A driverless stacker's drive module hangs from two of these pieces, one on each side wall of its bay; we need 400 a year, and one part should serve both sides. Measured from the steering axis, the wall's inner face is at x = 186 mm and runs from y = -116 to 139, and the module's 15 mm plate, 272 mm long and 370 mm wide, comes up from below with M12 threads at x = 167.5, y = -96, -35, 70 and 118. On one side two 8 mm dowels stand 9 mm out of the plate at x = 167.5, y = -122 and 94, and a 72 mm round reducer rises beside the piece, centred at x = 106.3, y = -95.7; on the other side an encoder of the same diameter mirrors it. The wheel pushes the plate upward with up to 4.6 kN a side, and the screws are driven from above.

The wheel's force presses the plate against the underside of this piece, so the screws only clamp. A plain bar welded to the wall is almost enough: 40 × 25 flat S355, sawn to the plate's 272 mm and drilled.

What it lacks is room for its weld. The plate ends 1 mm from the wall, so a fillet under the bar would hold the plate off, yet the wheel's force pulls the joint open at just that edge. So both long edges on the wall's side have a 6 mm bevel, since the bar is turned over for the other wall; the lower seam is ground flush.

The reducer reaches x = 142.3. A 40 mm wide bar ends at 146, which leaves 3.7 mm. The M12 heads, 18 mm across, then sit wholly on the bar and stay 9.5 mm off the wall, clear of the weld. Even with 4.6 kN on its inner edge, 40 mm from the wall, the two seams, 6 mm deep and 252 mm long, see about 8 MPa, so strength does not set the 25 mm height. That height does give the dowels more than their 9 mm.

The screw holes are 13.5 mm, to take up welding error; the dowel holes are 8.1 mm and do the locating. All six go right through, so the same bar turned over fits the other wall, where its dowel holes stay empty.

The model, in CadQuery:

```python
"""Drive bearer. The origin is the bar's middle, 166 mm from the steering axis; +x points to the wall."""

import cadquery as cq

BAY_X = 186
DRIVE_W = 272
DRIVE_BOLT_X, DRIVE_BOLT_Y, BEARER_W, BEARER_H = 167.5, (-96, -35, 70, 118), 40, 25
DOWEL_Y = (-122, 94)
DOWEL_D = 8
WELD_BEVEL = 6  # above and below, as the bar is turned over for the other wall; the lower seam is ground flush

BEARER_BOLT_X = DRIVE_BOLT_X - BAY_X + BEARER_W / 2

bearer = (
    cq.Workplane("XY")
    .box(BEARER_W, DRIVE_W, BEARER_H)
    .edges("|Y and >X")
    .chamfer(WELD_BEVEL)
)
for d, places in ((13.5, DRIVE_BOLT_Y), (DOWEL_D + 0.1, DOWEL_Y)):
    bearer = (
        bearer.faces(">Z")
        .workplane(origin=(0, 0, 0))
        .pushPoints([(BEARER_BOLT_X, y) for y in places])
        .hole(d)
    )

result = bearer
```
